- Sets the preload of the two taper roller bearings in a robot link's eye.
- It lies in the eye's 67.98 mm bore, between the outer bearing's outer ring and the spigot of the cap that closes the eye.
- The gap there is nominally 3 mm, but differs by some tenths from eye to eye with the widths of the bearings.
- Wanted: 0.03 mm of preload, with the cap seated on the eye.
- A locknut 58 across is already on the pin, 5 mm out from the bearing, and the shim goes in over it.
- The outer ring's face spans about 57 to 68 mm.
- Runs in grease. Eight per robot, 2,400 a year.

Holding every width in the stack to a hundredth would cost far more than measuring each eye once. So the ring is made over-thick and ground to its own gap plus 0.03 mm. A blank of the nominal 3 mm would have nothing left to grind: it would be 0.03 mm too thin for a nominal eye, and some tenths too thin for a wider one. So the program draws the blank 3.6 mm thick, which serves gaps up to 3.4 mm and still lets both faces clean up; the edges are broken again after grinding. The cap then always seats, and the preload doesn't depend on how hard its screws are tightened.

The outside is 67.8 mm, loose enough to drop into the bore. The 60 mm bore clears the locknut by 1 mm all round and leaves a seat about 3 mm wide on the outer ring, inside its rounded edge.

C45 tube is parted off on the lathe and both faces are ground parallel. It needs no hardening, because nothing slides on it. Each shim stays with the eye that it was ground for.

CAD program (CadQuery, mm):

```python
"""Pivot shim."""

import cadquery as cq

PIN_BEARING = (40, 68, 19)
KM8 = (40, 1.5, 58, 9)
PIN_SHIM = 3  # the nominal gap between cap and outer ring; each shim is ground to its own eye's gap plus 0.03
SHIM_STOCK = 0.6  # the blank's thickness over the nominal gap, for wider eyes and for grinding both faces


def tube(outside, bore, length, edge=0.5):
    return (
        cq.Workplane("XY")
        .circle(outside / 2)
        .circle(bore / 2)
        .extrude(length)
        .edges("%CIRCLE")
        .chamfer(edge)
    )


result = tube(PIN_BEARING[1] - 0.2, KM8[2] + 2, PIN_SHIM + SHIM_STOCK, 0.3)  # the blank, before grinding
```
